This piece carries the base-axis motor of a robot and closes the grease room of the reducer under it. Levels are measured downward from the motor's mounting face.

- Motor above: 80 mm frame, 70 × 3 mm pilot, four M6 screws on a 90 mm circle, entering 8 mm. Torque 2.4 N m, about 7 at peak.
- Turret: a 160 mm bore, open from below, ends at level 0 in a ledge with a 118 mm opening. The ledge has four M6 threads on a 144 mm circle.
- Reducer below: its case ends at 26; a 98 mm shroud in its middle rises to 16.
- The input gear's 30 mm sleeve passes through and runs in a 30 × 47 × 7 shaft seal.
- Spent grease leaves by an M8 fitting, 49 mm from the axis, beside the motor.

No grease may reach the motor or the turret. 300 a year.

Everything here is round and shares one axis, so it is turned from aluminium bar: 159.9 mm across to enter the 160 bore, and 24 thick, which leaves 2 mm to the reducer's case.

The upper side has the 70 mm pilot recess and, below it, the 47 mm seal seat. The lower side has a well of 110 × 10 mm, which clears the shroud by 2.

The flange is pulled up against the ledge by four screws from below, their heads sunk 17 deep. An O-ring groove of 124 mm bore lies in the top face, inside those screws, so their holes can't leak into the turret.

The motor's threads stand over the grease well. They are 9.5 deep and blind, with 1 mm left under the drill's point. The M8 grease port breaks through into the well, as it must.

The model, in CadQuery:

```python
"""Motor flange of the base axis, J1. z points up from the robot's floor: the motor's mounting face, the brief's level 0, lies at z = 142."""

import math
import cadquery as cq

LEAD_IN = 0.5  # chamfer of seats and spigots
PITCH = {6: 1, 8: 1.25}
CLEARANCE = {6: 6.6}
COUNTERBORE = {6: 11}


def bolt_circle(d, count, start=0):
    angles = [math.radians(start + k * 360 / count) for k in range(count)]
    return [(d / 2 * math.cos(a), d / 2 * math.sin(a)) for a in angles]


def tapped(level, size, thread, depth=None):
    """The tool of a tapped hole that goes down from the level on the z axis."""
    depth = depth or thread + 2 * PITCH[size]
    r = round(size - PITCH[size] + 0.01, 1) / 2
    point = r / math.tan(math.radians(59))
    return (
        cq.Workplane("XZ", origin=(0, 0, level))
        .polyline([(0, 0), (size / 2, 0), (size / 2, -thread), (r, -thread), (r, -depth), (0, -depth - point)])
        .close()
        .revolve(360, (0, 0), (0, 1))
    )


MOTOR_PILOT = 70
MOTOR_CIRCLE = 90
MOTOR_BOLT = 6
PILOT_HEIGHT = 3
REDUCER_BODY = 160
REDUCER_CASE_END = 66
REDUCER_LENGTH = 76  # over the shroud of its spur gears
REDUCER_STACK = 92  # from its output face to its motor's face
RELIEF = 2  # behind a case's pilot and a shroud, so that a reducer seats on its flange alone
RING_GROOVE = (2.8, 1.55)  # width, depth
GEAR_SEAL = (30, 47, 7)
GREASE_FITTING = 8  # thread
J1_FACE = 50
J1_MOTOR_FACE = J1_FACE + REDUCER_STACK
ADAPTER_BOLT = 6
ADAPTER_BOLT_CIRCLE = 144
ADAPTER_BOLT_HEAD = J1_MOTOR_FACE - 7
ADAPTER_BOTTOM = J1_FACE + REDUCER_CASE_END + RELIEF
ADAPTER_PILOT = J1_MOTOR_FACE - PILOT_HEIGHT - 0.5
ADAPTER_R = (REDUCER_BODY - 0.1) / 2
ROOM_R, ROOM_TOP = 110 / 2, J1_FACE + REDUCER_LENGTH + RELIEF
NECK_R, NECK_TOP = 38 / 2, ADAPTER_PILOT - GEAR_SEAL[2] - 1
SEAL_R = GEAR_SEAL[1] / 2
PILOT_R = MOTOR_PILOT / 2
ADAPTER_RING = 124  # O-ring bore, inside the screws
ADAPTER_PORT = (0, 49)  # the spent grease leaves here, by a hose to the turret's wall
ADAPTER_THREAD = 9.5  # for the motor's screws; their holes stay blind over the grease room

# outside, rising, then the bore, falling
profile = [
    (ADAPTER_R - LEAD_IN, ADAPTER_BOTTOM),
    (ADAPTER_R, ADAPTER_BOTTOM + LEAD_IN),
    (ADAPTER_R, J1_MOTOR_FACE - LEAD_IN),
    (ADAPTER_R - LEAD_IN, J1_MOTOR_FACE),
    (PILOT_R + LEAD_IN, J1_MOTOR_FACE),
    (PILOT_R, J1_MOTOR_FACE - LEAD_IN),
    (PILOT_R, ADAPTER_PILOT),
    (SEAL_R + LEAD_IN, ADAPTER_PILOT),
    (SEAL_R, ADAPTER_PILOT - LEAD_IN),
    (SEAL_R, NECK_TOP),
    (NECK_R + LEAD_IN, NECK_TOP),
    (NECK_R, NECK_TOP - LEAD_IN),
    (NECK_R, ROOM_TOP + LEAD_IN),
    (NECK_R + LEAD_IN, ROOM_TOP),
    (ROOM_R, ROOM_TOP),
    (ROOM_R, ADAPTER_BOTTOM + LEAD_IN),
    (ROOM_R + LEAD_IN, ADAPTER_BOTTOM),
]
adapter = cq.Workplane("XZ").polyline(profile).close().revolve(360, (0, 0), (0, 1))

# O-ring groove in the motor's face
groove = (
    cq.Workplane("XY", origin=(0, 0, J1_MOTOR_FACE))
    .circle(ADAPTER_RING / 2 + RING_GROOVE[0])
    .circle(ADAPTER_RING / 2)
    .extrude(-RING_GROOVE[1])
)
adapter = adapter.cut(groove)

# screws from below, their heads sunk
adapter = (
    adapter.faces("<Z")
    .workplane(origin=(0, 0, ADAPTER_BOTTOM))
    .pushPoints(bolt_circle(ADAPTER_BOLT_CIRCLE, 4))
    .cboreHole(CLEARANCE[ADAPTER_BOLT], COUNTERBORE[ADAPTER_BOLT], ADAPTER_BOLT_HEAD - ADAPTER_BOTTOM)
)

# threads for the motor's screws and the grease port
motor_tap = tapped(J1_MOTOR_FACE, MOTOR_BOLT, ADAPTER_THREAD)
for x, y in bolt_circle(MOTOR_CIRCLE, 4, 45):
    adapter = adapter.cut(motor_tap.translate((x, y, 0)))
adapter = adapter.cut(tapped(J1_MOTOR_FACE, GREASE_FITTING, 10, depth=16).translate((*ADAPTER_PORT, 0)))

result = adapter
```
